The front bearing of an air cylinder's piston rod sits in an aluminium cover. The rod is hard chromed, 19.97 mm in diameter, and slides at up to 1 m/s, greased at assembly and with no oil in the air. Take the bearing's rear end as datum. There the end of a hardened slit sleeve, 22.6 to 25.4 mm in diameter with a 3.5 mm slit, leans on the bearing with up to 1,370 N when the rod is locked. A wiper's groove begins 23 mm in front of the datum. Temperatures run from -10 to 60 °C, and 1,500 are made a year.

This bush is both a bearing and an end stop, so it needs a metal that runs on chrome with little grease and doesn't creep under the sleeve. Phosphor bronze does both. It is turned from 26 x 4 tube.

The length is 21 mm, about one rod diameter, which leaves a 2 mm wall behind the wiper's groove. The outside is 25 mm plus 0.07 mm of interference. Inside its 0.5 mm chamfer the end face still meets the sleeve from 22.6 to 24.1 mm, about 51 mm², so 1,370 N makes 27 MPa.

Pressing in closes the bore by about 0.05 mm. It is therefore turned to 20.07 mm and ends at 20.02 mm, with 0.05 mm of play on the rod. Small chamfers at both mouths let the rod enter.

The model, in CadQuery:

```python
"""Rod bush."""

import cadquery as cq

ROD = 20
PRESS = 0.07
BUSH_CLOSING = 0.05                     # a bush's bore is turned so much larger, and closes by it when pressed in
EDGE, LEAD = 0.3, 0.5                   # broken edge, lead-in
BUSH_OD, BUSH_L = 25, 21

bush = (
    cq.Workplane("XY")
    .circle((BUSH_OD + PRESS) / 2)
    .circle((ROD + 0.02 + BUSH_CLOSING) / 2)     # 20 H8 once it is pressed in
    .extrude(BUSH_L)
)
bush = bush.faces("<Z or >Z").edges(cq.selectors.RadiusNthSelector(1)).chamfer(LEAD)
bush = bush.faces("<Z or >Z").edges(cq.selectors.RadiusNthSelector(0)).chamfer(EDGE)

result = bush
```
